This upright stands between two horizontal rails of 40 mm slotted profile, 920 mm apart, in the hood of a welding machine, and carries one end of the beam for the welding head; 240 a year. Heights count from its foot: on the front, M6 slot nuts at 239 and 353 mm hold a 12.7 mm beam plate whose lower edge rests on a 6 x 40 mm dowel at 218 mm; on the inside, a cross rail meets it at 352 mm by an M8 screw whose head sits in a slot and is turned with a 5 mm key from outside; on the outside, M5 slot nuts hold door hinges at 160 and 760 mm. It bears about 200 N downward, of which the dowel takes up to 130 N during fitting.

Slots are needed on three sides, and the neighbours are 40 mm profile with 8 mm slots, so the post is the same 6063-T6 profile, sawn to 920 mm. Both ends are tapped M8, 22 mm deep, in the core. The screw heads slide along the slots of the rails above and below.

A 7 mm hole runs across at 352 mm, so that the key reaches the cross rail's screw from outside.

Slot nuts alone would let the beam slide down while it is levelled. The dowel therefore sits in a hole reamed to 5.98 mm, through the front slot and into the core, where it grips the walls on both sides of the centre bore. It stands out by the beam's thickness. 130 N at 20 mm from the core bends it with 123 MPa, which a plain steel pin bears.

The model, in CadQuery:

```python
"""Mid post."""

import cadquery as cq

PRESS = 0.02
DECK_Z = 648
PROFILE, SLOT, SLOT_DEEP, LIP, CORE = 40, 8.2, 13.5, 2, 6.8
HOOD_H = 1000
SHELF_Z = 1040
KEY_HOLE = 7
PROFILE_THREAD = 22
BEAM_H = 150
BEAM_Z = 984
LEDGE_D = 6
LEDGE_Z = BEAM_Z - (BEAM_H + LEDGE_D) / 2


def both_sides(*half):
    """The corners of a shape that is symmetric about x = 0, from those of its right half."""
    return (*half, *((-x, y) for x, y in reversed(half)))


def hood_profile(length):
    face = PROFILE / 2
    bar = cq.Workplane("XY").rect(PROFILE, PROFILE).extrude(length).edges("|Z").fillet(2)
    slot = (
        cq.Workplane("XY")
        .polyline(both_sides((5, face - SLOT_DEEP), (10.5, 12), (10.5, face - LIP), (SLOT / 2, face - LIP), (SLOT / 2, face)))
        .close()
        .extrude(length)
    )
    for angle in (0, 90, 180, 270):
        bar = bar.cut(slot.rotate((0, 0, 0), (0, 0, 1), angle))
    corners = (
        cq.Workplane("XY")
        .rarray(30.5, 30.5, 2, 2)
        .rect(6.5, 6.5)
        .extrude(length)
        .edges("|Z")
        .fillet(0.8)
    )
    core = cq.Workplane("XY").circle(CORE / 2).extrude(length)
    return bar.cut(corners).cut(core)


def hood_member(length, across=()):
    """A length of profile with key holes along x at those heights, and M8 in both ends."""
    member = hood_profile(length)
    for z in across:
        member = member.cut(
            cq.Workplane("YZ").center(0, z).circle(KEY_HOLE / 2).extrude(PROFILE / 2, both=True)
        )
    return (
        member
        .faces(">Z").workplane(origin=(0, 0, length)).hole(8, PROFILE_THREAD)
        .faces("<Z").workplane(origin=(0, 0, 0)).hole(8, PROFILE_THREAD)
    )


ledge_hole = (
    cq.Workplane("XZ")
    .center(0, LEDGE_Z - DECK_Z - PROFILE)
    .circle((LEDGE_D - PRESS) / 2)
    .extrude(PROFILE / 2, both=True)
)
post = hood_member(HOOD_H - 2 * PROFILE, across=(SHELF_Z - DECK_Z - PROFILE,)).cut(ledge_hole)

result = post
```
